We need a holder for a cable mast on top of a suspended machine. The mast is a steel tube of 34 mm outside diameter. It starts upright, then leans far back and carries hoses and cables behind the machine.

The holder is welded to a horizontal steel shelf, 20 mm thick. The mast stands in it and must come off when the machine is moved, so it is secured by one M8 bolt through the mast, 45 mm above the shelf, running from left to right. The lines pull the mast rearward; I estimate 200 N m at the foot. The mast must not turn or lift out. Four a year, indoors.

The job is to take 200 N m from a removable tube into a flat shelf. A short piece of larger tube does it by contact alone, and the bolt only has to stop the mast from turning or lifting.

I use tube of 45 mm outside diameter with a 5 mm wall, in S235. Its 35 mm bore gives the mast 0.5 mm of room on each side, so a painted tube still goes in by hand. The section modulus is 5,670 mm³, so the full 200 N m gives about 35 MPa.

The socket is 80 mm high, a little over twice the mast's diameter, which keeps the contact forces moderate. The 9 mm cross hole runs from left to right. The mast bends toward the rear, so the hole lies on the neutral axis, where it weakens the tube least.

It is sawn, cross drilled and welded round its foot.

The model, in CadQuery:

```python
"""Mast socket."""

import cadquery as cq

SOCKET_D, SOCKET_WALL, SOCKET_H, SOCKET_BOLT_Z = 45, 5, 80, 45
CLEAR = {3: 3.4, 4: 4.5, 5: 5.5, 6: 6.6, 8: 9, 10: 11, 12: 13.5, 14: 15.5, 16: 17.5}

socket_hole = (
    cq.Workplane("YZ", origin=(0, 0, SOCKET_BOLT_Z))
    .circle(CLEAR[8] / 2)
    .extrude(SOCKET_D, both=True)
)

socket = (
    cq.Workplane("XY")
    .circle(SOCKET_D / 2)
    .circle(SOCKET_D / 2 - SOCKET_WALL)
    .extrude(SOCKET_H)
    .cut(socket_hole)
)

result = socket
```
